When a server's cam lever is shut, a small sprung catch in its handle must hook onto something fixed. That something is this pin, which also stops the lever's closing swing. A lever knocked downwards, away from the sheet, must not slip off it.

The pin hangs from a galvanised steel sheet 0.8 mm thick, whose underside is the datum; the hole will be made to suit. The catch's barb occupies the heights from 0.2 to 2.3 mm below the sheet. With the lever shut, the pin stands in a gap of 3.75 mm between the barb and the lever's stop face. Nothing may reach lower than 4.5 mm, and the lever can be hollowed for whatever lies below the barb. A hand of 30 N, 85 mm from the lever's pivot, presses the stop face against the pin, which is 70.5 mm from that pivot. Annual need: 200,000.

The stop load is 30 x 85 / 70.5 = 36 N, which is small, so the pin's shape follows from the catch. I cold-head it from C10C steel, plate it with zinc and stake it into the sheet.

The neck is 3.5 mm in diameter and leaves 0.25 mm of play in the gap. It is 2.6 mm long, 0.3 mm more than the depth of the barb's lower face, so the catch swings freely. Below it a head of 6.5 mm reaches under the barb. A lever pushed downwards moves 0.3 mm at most and then rests on that head, still latched. The head is 1.6 mm thick and ends 4.2 mm below the sheet.

A 2.2 mm shank goes through the sheet, and the neck's shoulder seats against it. With the load about 1.25 mm below the sheet, the shank sees 36 x 1.25 / 1.05 = 43 MPa. The staked end is 3.3 mm across and 0.6 mm high.

The model, in FreeCAD:

```python
"""Keeper pin, drawn as staked. z = 0 is the lower face of its head, 4.2 mm below the sheet's underside; z points up."""

import FreeCAD as App
import Part
from FreeCAD import Vector

FRAME_T = 0.8
PIN_D = 3.5
PIN_SHANK = 2.2
KEEPER_PIN = ((6.5, 1.6), (PIN_D, 2.6), (PIN_SHANK, FRAME_T), (3.3, 0.6))  # its head lies under the catch's barb


def make_rivet(steps):
    cylinders = []
    z = 0
    for d, length in steps:
        cylinders.append(Part.makeCylinder(d / 2, length, Vector(0, 0, z)))
        z += length
    return cylinders[0].multiFuse(cylinders[1:]).removeSplitter()


keeper = make_rivet(KEEPER_PIN)

result = keeper
Part.show(result)
```
